Cleaners must change or turn the two rubber blades of a curved suction wiper by hand. Design the piece that goes up between the blades and holds them in the wiper's frame.

Angles are about the arc's centre, radius 348 mm on the middle line; heights are from the floor.

- The frame's channel is 36.0 mm wide at its roof, height 46.5, and 36.5 mm at height 21. Its ends are at ±58.4°, and its sides end at height 18. The frame is of glass-filled nylon.
- Four round bosses hang from the roof on the middle line: 15.3 mm wide and down to height 37 at ±12°, 13.3 mm wide and down to height 39 at ±56°.
- Each blade is 3 mm thick and 46 mm high. Ten slots, 11.6 × 3.8 mm, lie at half its height, at ±6, 18, 30, 42 and 54°. The front blade has nine notches, 6 mm wide and 8 mm high, in each long edge.
- M5 thumb screws come through the roof at ±24° and ±48°, and reach down to height 30, or 33 at ±24°.
- A 27 mm suction port opens in the roof's middle.

Squeeze the rubber by 10 to 15%. Air should enter through the front blade, not round the ends. Always wet. Quantity 1,500 yearly.

A wedge lets four hand screws clamp both blades at once. It is 31.3 mm wide at its foot, height 21, and narrows upward by 2.5° a side, so it enters easily and grips only over the last 11 mm. At the foot the blade has 2.6 mm left of its 3, a squeeze of about an eighth.

Friction alone shouldn't hold wet rubber. Ten lugs on each side, 12 × 4 mm, button into the slots. They are slightly larger than the slots, and being at half height they let the blades be turned over.

Glass-filled nylon suits the ribbed shape. It swells a little in water, but the frame is of the same nylon and grows with it; it is injection moulded, parting at the foot. Pockets from above leave a 3 mm floor and ribs of about 2.4 mm. The middle is open, some 64 mm long, under the port. Dams near both ends reach down to 5 mm above the floor. Alone they wouldn't keep the air out: each leaves 5 mm open below and 2 mm on either side, 30 × 5 + 2 × 2 × 16 = 214 mm², so both ends together would be as open as the nine notches, 432 mm². So a block of soft closed-cell rubber foam, 10 mm thick and 34 mm wide, is glued under the foot outside each dam, and fills the opening from blade to blade and down to the floor. The dams stand 10 mm in from the ends to make room for the blocks. The wiper's ends lead, so the suction and the floor's drag press each block against its dam; on the inner side they would pull it off. The foam wears, and is renewed when it no longer reaches the floor. Brass inserts take the screws. Inserts and blocks are fitted after moulding, and the model shows the moulding alone.

The model, in CadQuery:

```python
"""Retainer. A ribbed wedge, narrow at its top. The screws draw it up with the blades on its lugs, and its foot squeezes them by an eighth against the frame."""

import math
import cadquery as cq

UP = (0, 0, 1)
BAR_R = 348
BAR_ARC = 59
BAR_TOP = 50
BAR_WALL = 3.5
CHANNEL = 30
BLADE_H = 46
BLADE_GRIP, WEDGE, DAM_Z = 0.65, 2.5, 5  # the retainer's foot is so much wider a side than the room between the blades; its end dams come down to DAM_Z
BLADE_LUG, BLADE_LUG_ANGLES = (12, 4, 2.6), range(-54, 55, 12)  # length, height, reach into the blade
RETAINER_Z = (BLADE_H - BLADE_LUG[1]) / 2
RETAINER_SCREWS = (-48, -24, 24, 48)


def tan(degrees):
    return math.tan(math.radians(degrees))


def polar(radius, degrees):
    return radius * math.cos(math.radians(degrees)), radius * math.sin(math.radians(degrees))


def peg(d, start, length, draft=0):
    """A cylinder down from a point; with draft it widens on the way."""
    at, way = cq.Vector(*start), cq.Vector(0, 0, -1)
    if draft:
        return cq.Workplane(obj=cq.Solid.makeCone(d / 2, d / 2 + length * tan(draft), length, at, way))
    return cq.Workplane(obj=cq.Solid.makeCylinder(d / 2, length, at, way))


def on_bar(angle, radius=BAR_R):
    """A point on the squeegee's arc, about the arc's centre."""
    return polar(radius, 90 - angle)


def bar_body(half_wide, arc, z, long, first=None, draft=0.6):
    """An arc of the squeegee that widens upward by its draft."""
    first = -arc if first is None else first
    top = half_wide + long * tan(draft)
    # revolved a degree too far at each end, then trimmed to the drafted end faces
    body = (
        cq.Workplane("XZ")
        .polyline([(BAR_R - half_wide, z), (BAR_R + half_wide, z), (BAR_R + top, z + long), (BAR_R - top, z + long)])
        .close()
        .revolve(arc - first + 2, (0, 0, 0), (0, 1, 0))
        .rotate((0, 0, 0), (0, 0, 1), 89 - arc)
    )
    for end, side in ((first, -1), (arc, 1)):
        face = cq.Plane((*on_bar(end), z), (*on_bar(end, 1), 0), (*polar(side, -end), -tan(draft)))
        body = body.cut(cq.Workplane(face).rect(60, 150).extrude(20))
    return body


roof, arc, bays, inside = BAR_TOP - BAR_WALL, BAR_ARC - 0.7, (5.5, 18, 30, 42, 52), CHANNEL / 2 - 3
long, high, reach = BLADE_LUG

room = bar_body(inside, bays[0] - 0.2, RETAINER_Z, 30)  # throat under the port
for first, last in zip(bays, (*bays[1:], arc - 0.35)):
    for a, b in ((first + 0.2, last - 0.2), (-last + 0.2, -first - 0.2)):
        room = room.union(bar_body(inside, b, RETAINER_Z + 3, 30, a))
for a in RETAINER_SCREWS:
    room = room.cut(peg(11, (*on_bar(a), roof), roof - RETAINER_Z, 1))
for a in RETAINER_SCREWS:  # seats of the M5 inserts, cored down to the floor
    room = room.union(peg(6, (*on_bar(a), roof), 8))
    room = room.union(peg(5.6, (*on_bar(a), roof - 8), roof - 11 - RETAINER_Z, -0.6))

retainer = bar_body(CHANNEL / 2 + BLADE_GRIP, arc, RETAINER_Z, roof - RETAINER_Z, draft=-WEDGE)
lug = cq.Sketch().rect(long, CHANNEL + 2 * reach).vertices().fillet(1).reset()
for a in BLADE_LUG_ANGLES:
    at = cq.Plane((*on_bar(a), RETAINER_Z), (*polar(1, -a), 0), UP)
    retainer = retainer.union(cq.Workplane(at).placeSketch(lug).extrude(high, taper=1))
for a, b in ((arc - 2.1, arc - 1.7), (1.7 - arc, 2.1 - arc)):  # dams, 10 mm in from the tips, back the foam blocks that shut them
    retainer = retainer.union(bar_body(CHANNEL / 2 - 2, b, DAM_Z, RETAINER_Z - DAM_Z, a))
retainer = retainer.cut(room)

result = retainer
```
